- The last motor of a welding robot sticks out of the back of its wrist. This piece covers it.
- Datum: the wrist's flat rear face, 86 mm square, with the motor's axis as centre.
- The motor comes out of a 56 mm bore. It is 43 mm across its corners up to 47 mm from the face, then 36 mm across up to 67 mm.
- Four M3 threads, 8 mm deep, on a 72 mm circle at 45°.
- The wrist swings in a fork about a cross axis 43 mm in front of the face. The bottom of the fork lies 126 mm from that axis and must be missed.
- Spatter, fume and occasional knocks; no other load.
- We need 200 a year.

Length is the tight dimension. The motor ends 67 mm from the face. The cap's floor is at 71 mm and its end at 74 mm. The outer edge then swings at √(117² + 28.5²) = 120 mm from the cross axis, 6 mm clear of the fork. A 2 mm bevel at the end helps.

Inside it is 56 mm across, in line with the wrist's bore, so the motor has 6 mm of air round it. The wall is 2.5 mm and the end 3 mm, enough for knocks.

The flange is 82 mm across and 3 mm thick. It stays inside the wrist's outline, and the screw heads on the 72 mm circle clear the 61 mm barrel.

The cap is a plain cup, so it is turned from 6061 bar with no tooling. Its weight sits at the end of the arm, which speaks against steel. The flange is drilled in a jig, and the cap is painted.

The part in CadQuery (millimetres):

```python
"""Wrist cap."""

import cadquery as cq

LEAD = 0.5  # lead-in chamfer of bores, spigots and shaft ends
CLEAR = {3: 3.4, 4: 4.5, 5: 5.5, 6: 6.6, 8: 9, 10: 11, 12: 13.5, 16: 18}

# diameter, z
WRIST_CAP = [(56, 0), (82, 0), (82, 3), (61, 3), (61, 72), (57, 74), (0, 74), (0, 71), (56, 71)]

result = (
    cq.Workplane("XZ")
    .polyline([(d / 2, z) for d, z in WRIST_CAP])
    .close()
    .revolve(360, (0, 0, 0), (0, 1, 0))
    # the bore's mouth and both rims of the flange
    .edges("%CIRCLE")
    .filter(lambda e: e.Center().z < 1 or e.radius() > 40)
    .chamfer(LEAD)
    .faces("<Z")
    .workplane(origin=(0, 0, 0))
    .polarArray(72 / 2, 45, 360, 4)
    .hole(CLEAR[3])
)
```
